Inside the paint knob of a spray gun, at the bottom of a flat-floored 6.3 mm bore, something has to carry the end of the needle's return spring and also stop the needle. From that floor, the spring (6 mm outside, 4.2 mm inside) should end at 1.5 mm and the needle's tail, 3.8 mm thick with a 3.2 mm flat end, must be stopped at 4.5 mm; it arrives there at every full pull, and should do so without a metallic knock. The spring presses with up to 27 N, a violent pull adds 240 N through the tail, and the part should come out together with the spring when the knob is taken off for cleaning, on 8,000 guns a year.

A small plug of acetal does both jobs and lands softly. It is turned from 7 mm bar, since the shape is too simple to need a mould.

The 6 mm flange is 1.5 mm thick and takes the spring's end, loose in the 6.3 mm bore. From it a spigot runs on to 4.5 mm from the floor, inside the spring, and its end is the needle's stop. The spigot is 4.4 mm across, 0.2 mm over the spring's nominal inside, to grip the coils and leave with the spring. Springs of this size are commonly wound to about ±0.15 mm, and one with a 4.35 mm inside would be 0.07 mm loose on a spigot only 0.08 mm over nominal, and leave the pad behind in the knob. The spring's designer is asked to hold its inside to 4.2 ± 0.1 mm; the press is then 0.1 to 0.3 mm, and the coils on it, at most 6.2 mm outside, still clear the bore. A taper over the last 0.8 mm helps it in.

A violent pull puts 240 N on the tail's 8 mm² flat end, 30 MPa, about half of what acetal stands before it yields.

CAD program (CadQuery, mm):

```python
"""Spring pad. Its spigot is pressed into the spring's end and stops the needle's tail.

z = 0 is the face on the floor of the knob's bore; the pad runs from there to -z.
"""

import cadquery as cq

PAD_T = 1.5
PAD_L = 4.5
NEEDLE_SPRING = (0.9, 6, 22, 10)

wire, outside = NEEDLE_SPRING[:2]
spigot = outside - 2 * wire + 0.2  # grips any spring whose inside is within 0.1 mm of nominal

spring_pad = (
    cq.Workplane("XZ")
    .polyline([
        (0, 0),
        (outside / 2, 0),
        (outside / 2, -PAD_T),
        (spigot / 2, -PAD_T),
        (spigot / 2, 0.8 - PAD_L),
        ((spigot - 0.6) / 2, -PAD_L),
        (0, -PAD_L),
    ])
    .close()
    .revolve(360, (0, 0, 0), (0, 1, 0))
)

result = spring_pad
```
